- Job: close the top of a pocket quadcopter, keep its four folding arms on their posts and hold each arm open or folded.
- Datum: floor under the centre, x to the tail, z up, mm.
- The lower shell meets it at z 21.6. Ahead of x -23 that seam falls at 20°. The shell's nose and tail walls lean outward at 26° and rise inside the canopy's open ends to close them.
- Posts at (±19, ±17.1), 2.8 across, end at z 22.3. Screws: 1.4 x 5, head 2.7.
- Arm hubs, radius 3.2, top out at z 21.5 and need 0.1 of end play. Their rims have notches 0.3 deep, from z 17.5 to 18.3, with 40° flanks that stand 0.25 apart at a depth of 0.25. Above z 18.3 the hubs are cut back to radius 2.6 wherever the fold turns them past their inboard side.
- An arm should leave its notch at about 12 mN·m. Motor reaction is 1 mN·m.
- A 4 mm foam pad at (5.6, 6.6) stands on a board at z 23.25 and needs 1 mm of squeeze.
- Two lights near the nose must show.
- Metallic blue; 200,000 a year.

The notches call for a spring at each pivot, and ABS can supply it as part of the moulding. A finger hangs inboard of each arm, 0.9 mm thick at its tip and 1.0 mm at its root, and tapering from 4.0 to 1.2 mm wide to even out the strain. It bends 0.4 mm over 6.2 mm as the arm leaves a notch, about 1 % for an ideal taper and 1.3 % at the root of this one, which keeps 1.2 mm of width at its tip. A 0.7 mm cove eases the root, which still needs a cycle test.

The shell is 1 mm thick, with a cap over each pivot. A recess in each screw boss centres it on its post. Three ribs tie the boss to the cap, and their feet at z 21.6 leave the hub its 0.1 mm.

A ring under the roof ends at z 26.25 and squeezes the foam by 1 mm. The light windows slope inward at their lower lip so the wall has no feather edge. All but one detail draws vertically: the raised rim round each window starts in a flat ledge at z 22.4, which overhangs the side wall by up to about 0.25 mm and would lock in the mould. The rim's sides also widen upward at 2°, the wrong way for the mould. Before the mould is cut, they must be turned to 0.6° of draft all round, and the outer one carried down until it runs out in the wall at about z 21; then the mould needs no slides. The blue coat follows.

The model, in build123d:

```python
"""Canopy."""

import functools
import math
from build123d import *

PIVOT_X, PIVOT_Y = 19, 17.1      # fold pivots
ARM_ANGLE = 67                   # an open arm, from the body's long axis
CORNERS = {"front left": (-1, -1), "front right": (-1, 1), "rear left": (1, -1), "rear right": (1, 1)}
WALL = 1.0
DRAFT = 0.6
BELLY, SEAM = 8, 21.6
SEAM_KNEE, SEAM_FALL = -23, 20   # ahead of this x the seam falls toward the nose at this angle
NOSE_X, TAIL_X = -25.1, 22.6     # where the slanted end faces meet the belly's plane
END_SLANT = 26
FUSELAGE = [(-35, 7.6, 8.7, 17.2, 6.9, 19.2, 20.0),
            (-28, 8.9, 10.2, 19.7, 8.2, 23.9, 24.6),
            (-21, 10.0, 11.4, 21.3, 9.2, 26.9, 27.8),
            (-14, 10.6, 12.0, 21.6, 9.9, 28.8, 29.7),
            (-7, 10.9, 12.3, 21.6, 10.3, 29.9, 30.8),
            (0, 10.9, 12.3, 21.6, 10.4, 30.3, 31.2),
            (7, 10.8, 12.3, 21.6, 10.3, 30.0, 30.9),
            (14, 10.6, 12.1, 21.6, 10.0, 28.9, 29.8),
            (21, 10.2, 11.6, 21.6, 9.6, 26.8, 27.6),
            (28, 9.5, 10.8, 21.2, 9.0, 23.9, 24.6),
            (35, 8.6, 9.8, 18.8, 8.3, 20.6, 21.1)]
CREASE = 0.7                     # width of the blend along the crease
WINDOW = [(-23.3, 8.3), (-26.2, 7.2), (-27.9, 8.7), (-25.0, 10.1)]   # light windows, in plan
WINDOW_SILL, WINDOW_RIM, WINDOW_PROUD = 23.0, 0.6, 0.2
WINDOW_LIP, WINDOW_SLOPE = 24.0, 35      # from its lower lip a window slopes in to the sill, so that the wall ends in no feather edge
SHOULDER_R = 4.3
SHOULDER_INNER, SHOULDER_OUTER = 53, 80    # directions of its two flanks
SHOULDER_ROOT = 8.6
CAP_TOP, CAP_FALL, CAP_ROUND = 25.3, 6, 2.9         # height over the pivot, fall outward, edge radius
BOWL_BOTTOM, BOWL_RISE, BOWL_ROUND = 15.7, 5, 2.4
RING_AT, RING_D, RING_W, RING_DEEP = (16.6, 13.4), 2.2, 0.3, 0.1     # small rings on the shoulders of the clockwise rotors
POST_D = 2.9
POST_TOP = 22.3
PIVOT_DRAFT = 0.5
SCREW_CLEAR = 1.6
SCREW_SEAT, COUNTERBORE_D, CAP_BOSS_D = 23.4, 3.2, 4.2
DETENT, PRELOAD = 0.25, 0.15                        # catch of the fold's spring finger, and how far a notch still holds it bent
FINGER_T, FINGER_ROOT_W, FINGER_TIP_W = 0.9, 4.0, 1.2       # tapered for even strain
FINGER_ROOT, FINGER_COVE = CAP_TOP - WALL - 0.2, 0.7        # from this height a cove of this radius blends it into the cap
FINGER_LEAD = 0.3                                   # a chamfer at its end leads the finger into the open arm's notch as the canopy goes on
NOTCH_FLAT, NOTCH_FLANK, NOTCH_H = 0.25, 40, 0.8    # the ridge seats on both flanks of each notch
ARM_LOW = 17.5
ROOT_R = 3.2
BOARD_LOW, BOARD_T = 22.45, 0.8
BAROMETER_AT, FOAM, FOAM_SQUEEZE = (5.6, 6.6), (5, 5, 4), 1
TAN_SLANT = math.tan(math.radians(END_SLANT))
TAN_DRAFT = math.tan(math.radians(DRAFT))
ON_FLOOR = (Align.CENTER, Align.CENTER, Align.MIN)


def polar(radius, angle, x=0.0, y=0.0):
    return x + radius * math.cos(math.radians(angle)), y + radius * math.sin(math.radians(angle))


def drafted(x0, x1, y0, y1, z0, z1):
    """A block with these sizes at z1 that grows toward z0."""
    grown = abs(z1 - z0) * TAN_DRAFT
    with BuildPart() as part:
        with BuildSketch(Plane.XY.offset(z0)):
            with Locations(((x0 + x1) / 2, (y0 + y1) / 2)):
                Rectangle(abs(x1 - x0) + 2 * grown, abs(y1 - y0) + 2 * grown)
        extrude(amount=z1 - z0, taper=DRAFT)
    return part.part


def side_prism(points, half_width, y=0.0):
    """An outline of (x, z) points, run across the aircraft."""
    with BuildPart() as prism:
        with BuildSketch(Plane.XZ.offset(-y)):
            Polygon(*points, align=None)
        extrude(amount=half_width, both=True)
    return prism.part


def both_sides(shape):
    return [shape, shape.mirror(Plane.XZ)]


def four_corners(shape):
    """The rear right shape and its three mirror images."""
    return both_sides(shape) + both_sides(shape.mirror(Plane.YZ))


def arm_angle(corner):
    sx, sy = CORNERS[corner]
    return sy * (ARM_ANGLE if sx > 0 else 180 - ARM_ANGLE)


def arm_place(corner):
    sx, sy = CORNERS[corner]
    return Location((sx * PIVOT_X, sy * PIVOT_Y, 0), (0, 0, arm_angle(corner)))


def nose_x(z, inset=0.0):
    return NOSE_X - (z - BELLY) * TAN_SLANT + inset * math.hypot(1, TAN_SLANT)


def tail_x(z, inset=0.0):
    return TAIL_X + (z - BELLY) * TAN_SLANT - inset * math.hypot(1, TAN_SLANT)


def seam_z(x):
    return SEAM - max(0, SEAM_KNEE - x) * math.tan(math.radians(SEAM_FALL))


def post_r(z):
    return POST_D / 2 - (z - ARM_LOW) * math.tan(math.radians(PIVOT_DRAFT))


@functools.cache
def dome(inset=0.0):
    """The upper skin: bowed sides, a crease and a crowned roof, carried on past the seam and the end faces."""
    sections = []
    for k, (x, _, wide, seam, crease_y, crease_z, crown) in enumerate(FUSELAGE):
        before, after = FUSELAGE[max(k - 1, 0)], FUSELAGE[min(k + 1, len(FUSELAGE) - 1)]
        drop = inset * math.hypot(1, (after[6] - before[6]) / (after[0] - before[0]))
        foot = Vector(x, wide + 0.05 - inset * 1.03, seam - 1 - inset * 1.5)
        corner = Vector(x, crease_y - inset * 0.75, crease_z - drop * 0.95)
        bow = Vector(x, foot.Y - 0.03 * (corner.Z - foot.Z), foot.Z + 0.6 * (corner.Z - foot.Z))
        peak = Vector(x, 0, 2 * (crown - drop) - corner.Z - 0.15)
        blend = CREASE * (1 - inset / 2)
        side, roof = (corner + (toward - corner).normalized() * blend for toward in (bow, peak))
        left = lambda p: Vector(p.X, -p.Y, p.Z)
        sections.append(Wire([Edge.make_bezier(foot, bow, side), Edge.make_bezier(side, corner, roof), Edge.make_bezier(roof, peak, left(roof)),
                              Edge.make_bezier(left(roof), left(corner), left(side)), Edge.make_bezier(left(side), left(bow), left(foot)),
                              Edge.make_line(left(foot), foot)]))
    return Solid.make_loft(sections)


def between_ends(inset=0.0):
    return side_prism([(nose_x(0, inset), 0), (tail_x(0, inset), 0), (tail_x(40, inset), 40), (nose_x(40, inset), 40)], 60)


def under_seam(lift=0.0):
    return side_prism([(-60, -20), (60, -20), (60, SEAM + lift), (SEAM_KNEE, SEAM + lift), (-60, seam_z(-60) + lift)], 60)


@functools.cache
def shoulder(way, inset=0.0):
    """The rear right shoulder: its blue cap (way 1) or its black bowl (way -1)."""
    height, slope, edge = (CAP_TOP, -CAP_FALL, CAP_ROUND) if way > 0 else (BOWL_BOTTOM, BOWL_RISE, BOWL_ROUND)
    radius = SHOULDER_R - inset
    inner, outer = polar(radius, SHOULDER_INNER + 90, PIVOT_X, PIVOT_Y), polar(radius, SHOULDER_OUTER - 90, PIVOT_X, PIVOT_Y)
    root = SHOULDER_ROOT - inset / 2
    foot = lambda p, angle: (p[0] - (p[1] - root) / math.tan(math.radians(angle)), root)
    lid = Plane((PIVOT_X, PIVOT_Y, height - way * inset), z_dir=(0, -way * math.tan(math.radians(slope)), way))
    with BuildPart() as lobe:
        with BuildSketch(Plane.XY.offset(SEAM - way * inset / 2)):
            with BuildLine():
                Polyline(inner, foot(inner, SHOULDER_INNER), foot(outer, SHOULDER_OUTER), outer)
                ThreePointArc(outer, polar(radius, ARM_ANGLE, PIVOT_X, PIVOT_Y), inner)
            make_face()
        extrude(amount=8, dir=(0, 0, way), taper=DRAFT)
        split(bisect_by=lid, keep=Keep.BOTTOM)
        crown = max(lobe.faces(), key=lambda f: way * f.center().Z)
        fillet(crown.edges().sort_by(Axis.Y)[1:], edge - inset)
    return lobe.part


def shoulder_rings(way):
    """A shallow ring on the rear right and the front left cap (way 1) or bowl (way -1)."""
    with BuildPart() as ring:
        with BuildSketch(Plane.XY.offset(SEAM)):
            with Locations(RING_AT):
                Circle(RING_D / 2)
                Circle(RING_D / 2 - RING_W, mode=Mode.SUBTRACT)
        extrude(amount=8, dir=(0, 0, way))
        add(shoulder(way, RING_DEEP), mode=Mode.SUBTRACT)
    return [ring.part, ring.part.rotate(Axis.Z, 180)]


def light_window(margin=0.0):
    with BuildPart() as window:
        with BuildSketch(Plane.XY.offset(WINDOW_SILL - margin)) as plan:
            Polygon(*WINDOW, align=None)
            fillet(plan.vertices(), 0.4)
            if margin:
                offset(amount=margin)
        extrude(amount=8, dir=(0, 0, 1), taper=-2)
        if not margin:
            front, rear = (Vector(*corner, WINDOW_LIP) for corner in WINDOW[2:])
            inward = (rear - front).normalized().cross(Vector(0, 0, 1))
            split(bisect_by=Plane(front, z_dir=inward + Vector(0, 0, math.tan(math.radians(WINDOW_SLOPE)))), keep=Keep.TOP)
    return window.part


def ridge_half(depth):
    """Half width of the detent's ridge and of its notches, that far from the flat."""
    return NOTCH_FLAT / 2 + depth / math.tan(math.radians(NOTCH_FLANK))


def detent_finger():
    """Hangs inboard of the rear right pivot, drawn unbent."""
    tip, ridge, neck = ARM_LOW + 0.1, ROOT_R - DETENT - PRELOAD, ARM_LOW + NOTCH_H + 0.1
    flank = (FINGER_TIP_W - NOTCH_FLAT) / 2 * math.tan(math.radians(NOTCH_FLANK))
    cove = [polar(FINGER_COVE, 180 - angle, FINGER_COVE, FINGER_ROOT) for angle in (0, 25, 50)] + [(FINGER_COVE / 2, CAP_TOP - 0.4)]
    with BuildPart() as finger:
        # height, set-back of the face, its half width, depth of its flanks, half width
        for z, back, flat, deep, half in ((tip - FINGER_LEAD, FINGER_LEAD, NOTCH_FLAT / 2, flank - FINGER_LEAD / 2, ridge_half(flank - FINGER_LEAD / 2)),
                                          (tip, 0, NOTCH_FLAT / 2, flank, FINGER_TIP_W / 2), (neck, 0, NOTCH_FLAT / 2 + 0.01, flank, FINGER_TIP_W / 2 + 0.01),
                                          (neck + 0.5, 0, 0.45, 0.25, FINGER_TIP_W / 2 + 0.1),
                                          *[(z, -flare, 1 + flare / 2, 0.4 + flare / 2, FINGER_ROOT_W / 2 + flare) for flare, z in cove]):
            grown = (z - tip) * TAN_DRAFT
            side = [(grown - ridge - back, flat), (grown - ridge - back - deep, half), (min(back, 0) - ridge - FINGER_T - grown, half)]
            with BuildSketch(Plane.XY.offset(z)):
                Polygon(*side, *[(x, -y) for x, y in side[::-1]], align=None)
        loft(ruled=True)
    return finger.part.moved(arm_place("rear right"))


def thrust_ribs():
    """Tie the rear right screw boss to its cap; their feet are the pivot's upper thrust face."""
    ribs = [drafted(0, SHOULDER_R, -0.45, 0.45, CAP_TOP, SEAM).rotate(Axis.Z, turn).moved(arm_place("rear right")) for turn in (-90, 0, 90)]
    return (ribs[0] + ribs[1:]) & shoulder(1, WALL / 2)


def pivots(z):
    return [(sx * PIVOT_X, sy * PIVOT_Y, z) for sx, sy in CORNERS.values()]


def counterbore():
    return Solid.make_cone(COUNTERBORE_D / 2 - 0.1, COUNTERBORE_D / 2 + 0.2, 3, Plane((PIVOT_X, PIVOT_Y, SCREW_SEAT)))


@functools.cache
def make_canopy():
    with BuildPart() as rims:
        add(both_sides(light_window(WINDOW_RIM)))
        add(dome(-WINDOW_PROUD), mode=Mode.INTERSECT)
    with BuildPart() as canopy:
        add(dome())
        add(rims.part)
        add(under_seam(), mode=Mode.SUBTRACT)
        add(between_ends(), mode=Mode.INTERSECT)
        add(four_corners(shoulder(1)))
        add(shoulder_rings(1), mode=Mode.SUBTRACT)
        add(dome(WALL), mode=Mode.SUBTRACT)
        add(four_corners(shoulder(1, WALL)), mode=Mode.SUBTRACT)
        add(both_sides(light_window()), mode=Mode.SUBTRACT)
        # screw bosses, each with a recess that centres it on its post
        add(four_corners(thrust_ribs()))
        with Locations(*pivots(SEAM)):
            Cone(CAP_BOSS_D / 2 - 0.05, CAP_BOSS_D / 2, CAP_TOP - SEAM - 0.8, align=ON_FLOOR)
            Cone(post_r(SEAM) + 0.15, post_r(POST_TOP) + 0.03, POST_TOP - SEAM, align=ON_FLOOR, mode=Mode.SUBTRACT)
            Cylinder(SCREW_CLEAR / 2, 5, align=ON_FLOOR, mode=Mode.SUBTRACT)
        add(four_corners(counterbore()), mode=Mode.SUBTRACT)
        add(four_corners(detent_finger()))
        # a ring under the roof carries the barometer's foam
        with BuildPart(mode=Mode.PRIVATE) as seat:
            with Locations((*BAROMETER_AT, BOARD_LOW + BOARD_T + FOAM[2] - FOAM_SQUEEZE)):
                Cone(FOAM[0] / 2 - 0.3, FOAM[0] / 2 - 0.2, 5, align=ON_FLOOR)
                Cone(FOAM[0] / 2 - 0.3 - WALL, FOAM[0] / 2 - 0.4 - WALL, 5, align=ON_FLOOR, mode=Mode.SUBTRACT)
            add(dome(WALL / 2), mode=Mode.INTERSECT)
        add(seat.part)
    return canopy.part


result = make_canopy()
```
